Wanted, 100,000 times a year: the visible outer half of the right foot of a rolling toy, which covers a driven wheel and takes the screws that hold the foot together. With the rear axle in the seam plane as datum, the 28 mm wheel stands 1.6 to 6.9 mm outward, and a 22 mm front wheel, 6 mm wide and centred on the seam, sits 64 mm forward and 3 mm down on a 2 mm pin that ends 6 mm outward. Two 2.2 mm screws come from the inner half, 29 and 47 mm forward and 5.6 mm down, through a gearbox rail that ends 0.7 mm short of the seam, and their tips reach 5.3 mm past it; a third enters 18.2 mm back and 4 mm down, through a tube of the inner half whose 4.55 mm mouth takes the end of a boss 1 mm deep, and its tip reaches 5 mm past the seam. The thigh swings on this half in a 6.25 mm eye, 1 mm forward and 14 mm up, from 10 to 13 mm outward, where a lens closes it. In the seam the two halves also share the seat of the toe cap's 2.2 mm screw, which comes up from below, 83 mm forward, with its head 7 mm below the axle; a notch for that cap's hook, 10 mm wide, which reaches under the step of the foot 53.4 to 57.5 mm forward and 11.3 to 13.3 mm up; and a pocket for the heel spur's T-shaped tang, 2.8 mm thick, 12.3 to 19.3 mm back and 2 to 9 mm up.

This face is seen, so no screw may pass through it: the three from the inner half end in blind bosses. The two long bosses reach over the seam to the gearbox's rail and press on it, which lets the screws reach 5.3 + 0.7 = 6 mm into them. A rib 2.6 mm thick ties each of them down to the sole. Pilot holes that end 12 mm from the seam would be deep enough for the screws, but the bosses would meet the seen flank as solid rods 4.7 and 4.8 mm thick and leave sink marks on it. So the holes run on to the wall, to 15.5 mm from the seam in the rear boss and 19.4 mm in the front one, and the bosses meet the flank as tubes with walls of 1.6 and 1.7 mm, which mark it faintly at most.

Round the driven wheel the ankle is kept narrow. Its outside is 9.7 mm from the seam and its wall 2 mm thick, which leaves 0.8 mm beside the wheel. Both wheels come out through slots in the sole. The driven wheel's slot ends 14 mm behind the axle and reaches up to 5 mm below it, which leaves the tyre 1.1 mm. If it ended 13 mm behind and 7.4 mm below, the tyre would clear the ridge behind it by only 0.04 mm, less than the 0.1 mm that its shaft can shift, and would rub. The front wheel's pin only slips into this half, in a 2.1 mm hole, so the foot closes without force. This hole ends 6.1 mm from the seam; if the boss round it ran on solid to the seen flank, it too would leave a sink mark there. So a narrower hole, 1.5 mm wide, runs on from there to 18.9 mm from the seam; the 2 mm pin cannot enter it. The boss is 4.4 mm wide, which makes its wall 1.7 mm thick at the flank; a 5.5 mm boss would have 2.3 mm there, more than the flank itself.

A 6 mm trunnion, hollow to avoid a sink mark, carries the thigh's eye. Small marks, 0.6 mm deep, decorate the flank.

The part is moulded in ABS, 2 mm thick, with its parting at the seam.

CAD program (CadQuery, mm):

```python
"""Right foot outer. x = 0 is the seam plane and outward is -x; y runs rearward and z up from the floor, with the rear axle at y = 131, z = 14.
It is drawn as a left one, outward along +x, and mirrored at the end."""

import math
import cadquery as cq

ANKLE = (130, 28)
DRIVE_D, IDLER_D = 28, 22
DRIVE_WHEEL, IDLE_WHEEL = (131, DRIVE_D / 2), (67, IDLER_D / 2)
WALL = 2
DRAFT = 1
SEAM = 0.1
PLAY = 0.25
SPIGOT = 1
PILOT_D, CLEAR_D, HEAD_ROOM_D, BOSS_D, TUBE_D, SEAT = 1.7, 2.4, 4.6, 4.4, 6.8, 2  # SEAT: what lies under a head
PIN_L = 12
PIN_SLIP = 2.1
SHIN_X = 12.8
SOLE = 4
FOOT_SIDE = [(65.5, SOLE), (78, 32), (113, 32), (141, 26), (147, SOLE)]
FOOT_STEP = [(62, SOLE), (73.5, 29.5), (82, 29.5), (78, SOLE)]
FOOT_WIDTH = [(21.2, 50), (21.2, 84), (13.5, 119), (10.2, 150)]  # half width of the sole at y
FOOT_LEAN, STEP_X = 2.5, 20.9  # the flanks lean out from the sole
FOOT_COLLAR = [(82, 26), (82.5, 42), (112, 40), (114, 26)]
COLLAR_BULGE, BULGE_PLAN = [(86, 26), (86, 39.5), (111.5, 37.3), (112.5, 26)], [(-4, 87.5), (5.5, 87.5), [8.5, 91.5], (9.5, 97), (9.5, 120), (-4, 120)]
FOOT_MARK, MARK_DEPTH = [(109.5, 21), (115, 21), (109.5, 28)], 0.6  # a sunk triangle
ANKLE_MARKS = [(120, 127, 14, 18), (130, 135.5, 14, 18)]  # sunk on the outer shell
ANKLE_NOTCH = [(109, 36), (118, 25), (119, 17), (141, 17), (152, 20), (152, 36)]
ANKLE_POST = [(113, 15), (115, 33), (126, 38), [134.5, 37], (140, 29.5), [150, 17.5], (154, 6), (140, 6)]
POST_X, COLLAR_X = 9.7, 6.5
RAIL_HALF = 4
RAIL_Y = -5.6
MOUNTS = [(29, RAIL_Y), (47, RAIL_Y)]
FOOT_BOX_X = -4.7
FOOT_NOSE, NOSE_X = [(53, SOLE + 0.1), (53.5, 19), (60, 25), (78, 25), (78, SOLE + 0.1)], 7  # houses the idle wheel
IDLER_W = 6
TRUNNION_D = 6
TOE_SCREW_Y, TOE_SEAT, HEEL_SCREW = 48, 9, (149.2, 10)
TOE_WEB = [(0, 46.4), (2.9, 46.4), (6.6, 52.6), (6.6, 54), (0, 54)]  # ties the seat of the toe screw to the nose's side wall, in plan
TOE_HOOK = [(73.5, 36.7), (73.65, 25.3), (77.5, 25.3), (77.6, 26.9), (77, 27.3), (75.65, 27.3), (75.6, 29.9), (75, 29.9), (75, 36.7)]  # holds the toe cap's rear under the step of the foot
TOE_HOOK_HALF = 5
SPUR_TANG, SPUR_TANG_HALF = [(150.3, 19), (147.3, 23), (145, 21.8), (144.4, 22.8), (143.3, 22.2), (146.5, 16), (147.6, 16.6), (147.1, 17.5)], 1.4  # a T that the shells trap


def strokes(points):
    """The edges through corners (a, b); a point in square brackets lies on an arc between its neighbours."""
    edges, ring = [], [*points, points[0]]
    for k, p in enumerate(points):
        if isinstance(p, list):
            edges.append(cq.Edge.makeThreePointArc(cq.Vector(*ring[k - 1]), cq.Vector(*p), cq.Vector(*ring[k + 1])))
        elif not isinstance(ring[k + 1], list):
            edges.append(cq.Edge.makeLine(cq.Vector(*p), cq.Vector(*ring[k + 1])))
    return edges


def outline(points, on="XY", height=0):
    plane = cq.Workplane(on).workplane(offset=height).plane
    return cq.Wire.assembleEdges(strokes(points)).moved(cq.Location(plane))


def polar(at, radius, angle):
    return at[0] + radius * math.cos(math.radians(angle)), at[1] + radius * math.sin(math.radians(angle))


def bearing(a, b):
    """The angle of the line from a to b."""
    return math.degrees(math.atan2(b[1] - a[1], b[0] - a[0]))


def inset(points, by):
    """The same outline, smaller by so much all round."""
    edges, out = strokes(points), []
    turn = math.copysign(1, sum(p[0] * q[1] - q[0] * p[1] for p, q in zip(points, [*points[1:], points[0]])))
    inward = lambda edge, t: cq.Vector(0, 0, turn).cross(edge.tangentAt(t))
    k = -1
    for i, p in enumerate(points):
        if isinstance(p, list):
            before, after = points[i - 1], points[i + 1]
            tangent = bearing(before, p) + bearing(p, after) - bearing(before, after)
            out.append(list(polar(p, by, tangent + 90 * turn)))
        else:
            k += 1
            a, b = inward(edges[k - 1], 1), inward(edges[k], 0)
            way = (a + b) * (1 / (1 + a.dot(b)))
            out.append((p[0] + way.x * by, p[1] + way.y * by))
    return out


def slab(points, start, end, on="YZ", wall=0, draft=DRAFT):
    """The outline, less wall all round, drawn along the plane's normal from start, where it has its size, to end."""
    base = outline(inset(points, wall), on, start)
    if not draft:
        return cq.Workplane(obj=cq.Solid.extrudeLinear(base, [], cq.Plane.named(on).zDir * (end - start)))
    lean = abs(end - start) * math.tan(math.radians(draft))
    return cq.Workplane(obj=cq.Solid.makeLoft([base, outline(inset(points, wall + lean), on, end)], True))


def peg(at, d, start, end, on="YZ", draft=DRAFT):
    """A round post or hole along the plane's normal, d across at start; it narrows toward end by the draft."""
    plane = cq.Plane.named(on)
    base = plane.toWorldCoords((*at, start))
    way = plane.zDir * math.copysign(1, end - start)
    high = abs(end - start)
    if not draft:
        return cq.Workplane(obj=cq.Solid.makeCylinder(d / 2, high, base, way))
    return cq.Workplane(obj=cq.Solid.makeCone(d / 2, d / 2 - high * math.tan(math.radians(draft)), high, base, way))


def drill(at, d, start, end, on="YZ"):
    return peg(at, d, start, end, on, 0)


def post(at, d, start, end):
    """A boss that is d across at its free end, start, and widens toward the wall."""
    return peg(at, d, start, end, draft=-0.6)


def pilot(at, start, end):
    """The hole in which a screw cuts its thread."""
    return peg(at, PILOT_D + 0.05, start, end, draft=0.55)


def oblong(a0, a1, b0, b1):
    return [(a0, b0), (a1, b0), (a1, b1), (a0, b1)]


def foot_body(wall=0):
    plan = [(-5, 50), *((x - wall, y) for x, y in FOOT_WIDTH), (-5, 150)]
    lean = cq.Vector(32 * math.tan(math.radians(FOOT_LEAN)), 0, 32)
    flanks = cq.Workplane(obj=cq.Solid.extrudeLinear(outline(plan, "XY", SOLE - 1), [], lean))
    bulge = slab(COLLAR_BULGE, 0, 12, wall=wall).intersect(slab(BULGE_PLAN, 20, 45, "XY", wall, 0))
    return (
        slab(FOOT_SIDE, 0, 24, wall=wall, draft=0.6)
        .intersect(flanks)
        .union(slab(FOOT_STEP, 0, STEP_X - wall, wall=wall, draft=0.6))
        .cut(slab(ANKLE_NOTCH, 24, POST_X - wall, wall=-wall))
        .union(slab(ANKLE_POST, 0, POST_X - wall, wall=wall))
        .union(slab(FOOT_COLLAR, 0, COLLAR_X - wall, wall=wall))
        .union(slab(FOOT_NOSE, 0, NOSE_X - wall, wall=wall))
        .union(bulge)
    )


def foot_mouths():
    """The slots for the wheels and the toe cap's hook."""
    idler = slab(oblong(IDLE_WHEEL[0] - 10.5, IDLE_WHEEL[0] + 10.5, 0, SOLE + 2.6), 0, IDLER_W / 2 + 0.6)
    (step_y, step_z), half = FOOT_STEP[1], TOE_HOOK_HALF + PLAY
    notch = slab(oblong(60, TOE_HOOK[5][0] + SEAM, FOOT_NOSE[2][1], 40), 0, half).intersect(
        slab(oblong(step_y - 3, 80, 20, step_z + 1), 0, 2 * half, draft=4)
    )
    drive = slab(oblong(DRIVE_WHEEL[0] - 13, DRIVE_WHEEL[0] + 14, 0, SOLE + 5), 0, POST_X - WALL - 0.1)  # takes the ridge behind the tyre away
    return [idler, notch, drive]


def make_left_foot_outer():
    rail = FOOT_BOX_X + RAIL_HALF
    long = [(DRIVE_WHEEL[0] - u, DRIVE_WHEEL[1] + v) for u, v in MOUNTS]  # two long screws pass the gearbox's rail

    # the bosses, their ends that enter the tubes, and the pilot holes
    posts = [post(IDLE_WHEEL, BOSS_D, IDLER_W / 2 + PLAY, 24), post(HEEL_SCREW, BOSS_D, 0, 34)]
    posts += [post(at, BOSS_D, 0, 30) for at in long]
    posts += [slab(oblong(y - 1.3, y + 1.3, SOLE, z), 0, 30, draft=-0.6) for y, z in long]
    ends = [drill(HEEL_SCREW, BOSS_D - 0.04, 0.5, -SPIGOT)]
    ends += [drill(at, BOSS_D - 0.04, 0.5, rail) for at in long]
    holes = [pilot(HEEL_SCREW, -(SPIGOT + 0.1), POST_X - 1.6)]
    holes += [pilot(at, rail - 0.1, end) for at, end in zip(long, (15.5, 19.4))]  # cored down to the wall

    inside = foot_body(WALL)
    for shape in posts:
        inside = inside.cut(shape)
    shell = foot_body().cut(inside)

    toe_seat = (
        cq.Workplane("XY", origin=(0, TOE_SCREW_Y, SOLE + 0.3))
        .moveTo(0, -TUBE_D / 2)
        .threePointArc((TUBE_D / 2, 0), (0, TUBE_D / 2))
        .close()
        .extrude(TOE_SEAT - SOLE - 0.3)
    )
    toe_web = slab(oblong(TOE_SCREW_Y - 2, FOOT_NOSE[0][0] + 2, SOLE + 0.5, TOE_SEAT - 0.3), 0, NOSE_X).intersect(
        slab(TOE_WEB, SOLE, TOE_SEAT, "XY", draft=0)
    )
    trunnion = drill(ANKLE, TRUNNION_D, POST_X - 1, SHIN_X + 0.1)
    for shape in (*ends, trunnion, toe_seat, toe_web):
        shell = shell.union(shape)

    holes += [
        drill((0, TOE_SCREW_Y), HEAD_ROOM_D, 0, TOE_SEAT - SEAT, "XY"),
        drill((0, TOE_SCREW_Y), CLEAR_D, 0, 12, "XY"),
        drill(IDLE_WHEEL, PIN_SLIP, 0, PIN_L / 2 + 0.1),
        peg(ANKLE, 2.8, 0, SHIN_X - 1.5),
        *foot_mouths(),
        slab(SPUR_TANG, 0, SPUR_TANG_HALF + 0.05, wall=-0.1),
        peg(IDLE_WHEEL, 1.5, PIN_L / 2, STEP_X - WALL, draft=0.55),  # cores the front wheel's boss down to the wall; too narrow for the pin
    ]
    under_marks = foot_body(MARK_DEPTH)
    holes += [slab(mark, 20, 11).cut(under_marks) for mark in (FOOT_MARK, *(oblong(*sides) for sides in ANKLE_MARKS))]
    for shape in holes:
        shell = shell.cut(shape)
    return shell


left = make_left_foot_outer()

result = left.mirror("YZ")
```
